Emergency stop of a robotic mower: a big button that anybody can hit, wherever the hand lands. Datum: ground under the rear axle, x forward, z up, mm. 30,000 a year.

- The lid below has open cradles for 6 mm pivots: axis x -54, z 181, ribs at y ±32 to ±35. A frame screwed on top closes them.
- The frame's opening: x -28.7 to 35.2, y ±41.7, top z 203.
- Travel 6°. Up, it stops under the frame's front wall, x 39 to 41.5, z 184.3. Down, it stops on a rib at x 31, z 172, y ±33.
- Two springs, 10 across, at (14,±29), between z 168 and 190: 2 N each up, 4.1 N pressed.
- A 15 x 4 magnet, lower face z 180.5 at (17,0), works sensors below.
- 150 N at x 14. Sun, rain.

Since the pivots lie 26 mm behind the face, every point of the face moves down when pushed. Pressed, the springs make 2 × 4.1 × 68 = 558 N mm: 6.5 N at the front edge and 21 N at the rear edge, both easy for a hand.

I mould it in ASA, which keeps a signal colour outdoors. It is a hollow cap with a 2.5 mm skin, 60 x 82 mm, rising to about z 218, so it stands clear of the frame. Two arms, 3.2 mm thick, run back to the trunnions. A rib carries each arm on into the cap as far as its spring's boss, so the arm can't fold at the cap's rear wall. Up, the frame's front wall holds 4 × 68 / 94 = 2.9 N of the springs' 4 N, and the pivots the other 1.1 N.

Of the 150 N, at most 150 × 68 / 85 = 120 N goes into the lower stop and about 15 N into each trunnion. A tab in front, 16 mm wide, catches under the frame. A hanging holder drops the magnet 7.4 mm at full travel. The mould parts through the trunnions, so no slides are needed.

The model, in FreeCAD:

```python
"""Stop button."""

import math

import FreeCAD as App
import Part
from FreeCAD import Vector

STOP_X = -54
STOP_Z = 181
TRUNNION_R = 3
SKIN = 2.5
ROOT = 0.6  # radius at the root of a rib or boss, a quarter of the wall
DRAFT = 1.5
BUTTON_X, BUTTON_Y = (-28, 32), 41
BUTTON_TOP = [(36, 218, 0), (-9, 216.5, 25), (-32, 202, 0)]
BUTTON_SPRING, BUTTON_SEAT, BUTTON_TAB, BUTTON_ARM = (14, 29), 190, 40.5, (30, 3.2)  # BUTTON_ARM: y, thickness
BEZEL_Z = STOP_Z + TRUNNION_R + 0.3
STOP_MAGNET = (17, 0, 180.5)
MAGNET = (15, 4)


def slope(degrees):
    return math.tan(math.radians(degrees))


def oblong(x0, x1, y0, y1, radius=0):
    return [(x1, y0, radius), (x1, y1, radius), (x0, y1, radius), (x0, y0, radius)]


def outline(corners, inset, place):
    """A wire through the anticlockwise corners (x, y, radius) of a convex shape, drawn in by inset."""
    points, turns = [Vector(x, y, 0) for x, y, _ in corners], []
    for k, (_, _, radius) in enumerate(corners):
        come = (points[k] - points[k - 1]).normalize()
        go = (points[(k + 1) % len(points)] - points[k]).normalize()
        angle = come.getAngle(go)
        inward = Vector(-come.y - go.y, come.x + go.x, 0).normalize()
        corner = points[k] + inward * (inset / math.cos(angle / 2))
        r = max(radius - inset, 0.4) if radius else 0
        reach = r * math.tan(angle / 2)
        turn = (corner - come * reach, corner + inward * (r / math.cos(angle / 2) - r), corner + go * reach)
        turns.append([place.multVec(p) for p in turn])
    edges = []
    for turn, after in zip(turns, turns[1:] + turns[:1]):
        if (turn[0] - turn[2]).Length > 1e-6:
            edges.append(Part.Arc(*turn).toShape())
        edges.append(Part.LineSegment(turn[2], after[0]).toShape())
    return Part.Wire(edges)


def tapered(corners, *levels):
    """A solid through one outline at levels (height, inset)."""
    wires = [outline(corners, inset, App.Placement(Vector(0, 0, z), App.Rotation())) for z, inset in sorted(levels)]
    return Part.makeLoft(wires, True, True)


def drafted(corners, wide, narrow, inset=0.0, draft=DRAFT):
    """The outline at height wide, drawn in by its draft toward height narrow."""
    return tapered(corners, (wide, inset), (narrow, inset + abs(narrow - wide) * slope(draft)))


def sideways(corners, y0, y1, inset=0.0):
    """A side view with anticlockwise corners (x, z, radius), from y0 to y1."""
    place = App.Placement(Vector(0, y0, 0), App.Rotation(Vector(1, 0, 0), 90))
    return Part.Face(outline(corners, inset, place)).extrude(Vector(0, y1 - y0, 0))


def under(line, inset=0.0):
    """All that lies under a line of the side view, which runs from nose to tail."""
    corners = [(line[0][0] + 10, -50, 0), *line, (line[-1][0] - 10, -50, 0)]
    return sideways(corners, -250, 250, inset)


def peg(x, y, root, tip, d, draft=1.0):
    """An upright boss or core pin, d across at its tip."""
    high = abs(tip - root)
    wide = d / 2 + high * slope(draft)
    if root < tip:
        return Part.makeCone(wide, d / 2, high, Vector(x, y, root))
    return Part.makeCone(d / 2, wide, high, Vector(x, y, tip))


def rib(x0, x1, y, root, tip, thick=1.6):
    """An upright rib along x, thick at its tip."""
    a = thick / 2
    b = a + abs(tip - root) * slope(0.6)
    profile = [Vector(x0, y - a, tip), Vector(x0, y + a, tip), Vector(x0, y + b, root), Vector(x0, y - b, root)]
    return Part.Face(Part.makePolygon(profile + profile[:1])).extrude(Vector(x1 - x0, 0, 0))


def rounded(body, radius, where):
    """A body whose sharp edges are rounded, where their middle passes the test. A moulding's inside corners take half its wall."""
    sharp = []
    for edge in body.Edges:
        middle = edge.valueAt(sum(edge.ParameterRange) / 2)
        if where(middle):
            faces = body.ancestorsOfType(edge, Part.Face)
            normals = [face.normalAt(*face.Surface.parameter(middle)) for face in faces]
            if normals[0].getAngle(normals[-1]) > math.radians(15):
                sharp.append(edge)
    return body.makeFillet(radius, sharp)


def touches(point, bodies):
    return any(Part.Vertex(point).distToShape(body)[0] < 0.01 for body in bodies)


def brick(x0, x1, y0, y1, z0, z1):
    return Part.makeBox(x1 - x0, y1 - y0, z1 - z0, Vector(x0, y0, z0))


def magnet_holder(x, y, face, root):
    """A hanging tube with a seat for a magnet in its end."""
    d, high = MAGNET
    tube = peg(x, y, root, face, d + 3, 0.65)
    return tube.cut([peg(x, y, face - 1, face + high, d + 0.15), peg(x, y, face, root - 1, d - 2, 0.65)])


def button_body(inset, radius):
    body = drafted(oblong(*BUTTON_X, -BUTTON_Y, BUTTON_Y, 8), STOP_Z - inset, 225, inset - 0.7, 3)
    body = body.common(under(BUTTON_TOP, inset)).Solids[0]
    return rounded(body, radius, lambda p: p.z > STOP_Z + 1)


# an apron with two arms to the trunnions and ribs ahead of them, the stop tab, spring seats and magnet holder
(arm, thick), wall, low, r = BUTTON_ARM, BUTTON_X[0] + 0.55, STOP_Z - 8.5, TRUNNION_R
springs = [BUTTON_SPRING, (BUTTON_SPRING[0], -BUTTON_SPRING[1])]
slant = sideways([(STOP_X - 5, STOP_Z - 3.5, 0), (wall - 3, low, 0), (wall + 4, low, 0), (10, BUTTON_SEAT + 2, 0), (10, 225, 0), (STOP_X - 5, 225, 0)], -BUTTON_Y, BUTTON_Y)
ribs = [rib(wall + 0.7, BUTTON_SPRING[0], y, 218, low, 1.5).common(slant).Solids[0] for y in (arm, -arm)]
hung = [*(peg(x, y, 225, BUTTON_SEAT, 10.4, 0.6) for x, y in springs), magnet_holder(*STOP_MAGNET, 225)]

cavity = button_body(SKIN, 1.5 * SKIN - SKIN)


def at_root(p):
    if p.z <= STOP_Z or not touches(p, ribs + hung):
        return False
    return p.z > BUTTON_SEAT + 5 or touches(p, cavity.Shells)


hollow = rounded(cavity.cut(ribs).cut(hung).Solids[0], ROOT, at_root)

# the magnet holder reaches below the skirt, so the blank does too
x, y, face = STOP_MAGNET
blank = button_body(0, 3).fuse(brick(x - 10, x + 10, y - 10, y + 10, face - 1, STOP_Z + 1))
button = blank.cut(hollow)

apron = oblong(wall - (SKIN - 0.2) / 2, wall + (SKIN - 0.2) / 2, -arm - 2.5, arm + 2.5)
button = button.fuse(tapered(apron, (low, 0), (STOP_Z, -(STOP_Z - low) * slope(0.6))))
for y in (arm, -arm):
    side = tapered(oblong(STOP_X - r - 0.4, wall, y - thick / 2, y + thick / 2), (low, 0.1), (STOP_Z, 0), (STOP_Z + r - 0.3, 0.04))
    button = button.fuse(side.common(slant))
for y in (arm + 1, -arm - 7):
    button = button.fuse(Part.makeCylinder(r, 6, Vector(STOP_X, y, STOP_Z), Vector(0, 1, 0)))
button = button.fuse(drafted(oblong(BUTTON_X[1] - 1, BUTTON_TAB, -8, 8, 1), STOP_Z, BEZEL_Z))
for x, y in springs:
    button = button.fuse(peg(x, y, BUTTON_SEAT, BUTTON_SEAT - 5, 7.8))
    button = button.cut(peg(x, y, BUTTON_SEAT - 6, BUTTON_TOP[1][1] - 2, 5, 0.6))
for feature in ribs:  # where they reach below the skirt
    button = button.fuse(feature.common(brick(wall - 1, BUTTON_X[1], -BUTTON_Y, BUTTON_Y, low, STOP_Z)))

result = button.removeSplitter()
Part.show(result)
```
